A shopper lifts a full bicycle basket by this part: 117 N at its middle, 167 N in overload. It hangs between two lugs whose inner faces are 459 mm apart, with a 1 mm washer at each; the lugs are 16 mm wide and end 9 mm above the pivots. Its eyes turn on flanged nylon bushes, 6.5 mm across, whose sleeves are 2.2 mm long and must not stand through. The rim below is 6 mm rod, 453 x 329 mm on its centre line with 99 mm corners, 14 mm under the pivots. The part must fold onto the rim to either side, and a 12 mm thick soft sleeve covers its middle. It lives outdoors; 20,000 are needed a year.

To fold neatly, the handle copies half the rim: its arms are 454.5 mm apart, it reaches 164.5 mm from the pivots, and its corners have the same 99 mm radius.

Such a frame, pinned at both ends, sees about 0.6 of a plain beam's moment in the middle: 0.6 x 167 x 455 / 4 = 11.4 N m. On 6 mm rod that is about 540 MPa. Cold-drawn C45 has a proof stress of 565 MPa, so it holds, narrowly; normalised steel would bend. Thicker rod would leave less foam inside the 12 mm sleeve.

The ends are heated and pressed flat to 2.4 x 11.8 mm, which keeps the rod's cross-section and covers the bush's sleeve. The pierced eye is 6.7 mm, because 0.08 mm of powder coat on its wall leaves about 6.54 mm for the bush. Round runs into flat over 7.2 mm.

The model, in CadQuery:

```python
"""Handle."""

from math import cos, radians, tan
import cadquery as cq

SIDES = (-1, 1)
WIRE = 6
MIDDLE_DROP = 90
BASE_L = 360
BASE_W = 236
RIB_KNEE = 17
RIB_LEAN = 14.5


def flare(lean):
    """How far the rim lies outside the ring round the basket's floor, when the rods between them lean so many degrees."""
    return RIB_KNEE + MIDDLE_DROP * tan(radians(lean)) + WIRE / cos(radians(lean))


FLARE = flare(RIB_LEAN)
RING_L, RING_W, RING_R = BASE_L + 2 * FLARE, BASE_W + 2 * FLARE, 99
PIVOT_WASHER_T = 1
EYE_D = 6.7  # once coated, it takes the bush without squeezing it
HANDLE_FLAT, HANDLE_END = 22, 7.5
FLAT_T, FLAT_W, FLAT_RUN = 0.4 * WIRE, 1.96 * WIRE, 1.2 * WIRE
LUG_X = RING_L / 2 + WIRE / 2
HANDLE_L = 2 * (LUG_X - PIVOT_WASHER_T - FLAT_T / 2)

shank = HANDLE_END - HANDLE_FLAT - FLAT_RUN
x, y = HANDLE_L / 2, -RING_W / 2
path = (
    cq.Workplane("XY")
    .moveTo(-x, shank)
    .lineTo(-x, y + RING_R)
    .tangentArcPoint((-x + RING_R, y), relative=False)
    .lineTo(x - RING_R, y)
    .tangentArcPoint((x, y + RING_R), relative=False)
    .lineTo(x, shank)
)
piece = cq.Workplane("XZ", origin=(-x, shank, 0)).circle(WIRE / 2).sweep(path)

for s in SIDES:
    end = cq.Plane(origin=(s * x, shank, 0), xDir=(1, 0, 0), normal=(0, 1, 0))
    neck = (
        cq.Workplane(end)
        .circle(WIRE / 2)
        .workplane(offset=FLAT_RUN)
        .rect(FLAT_T, FLAT_W)
        .loft()
    )
    flat = (
        cq.Workplane(end)
        .workplane(offset=FLAT_RUN)
        .rect(FLAT_T, FLAT_W)
        .extrude(HANDLE_FLAT)
    )
    piece = piece.union(neck).union(flat)

eyes = cq.Workplane("YZ").circle(EYE_D / 2).extrude(HANDLE_L, both=True)
result = piece.cut(eyes)
```
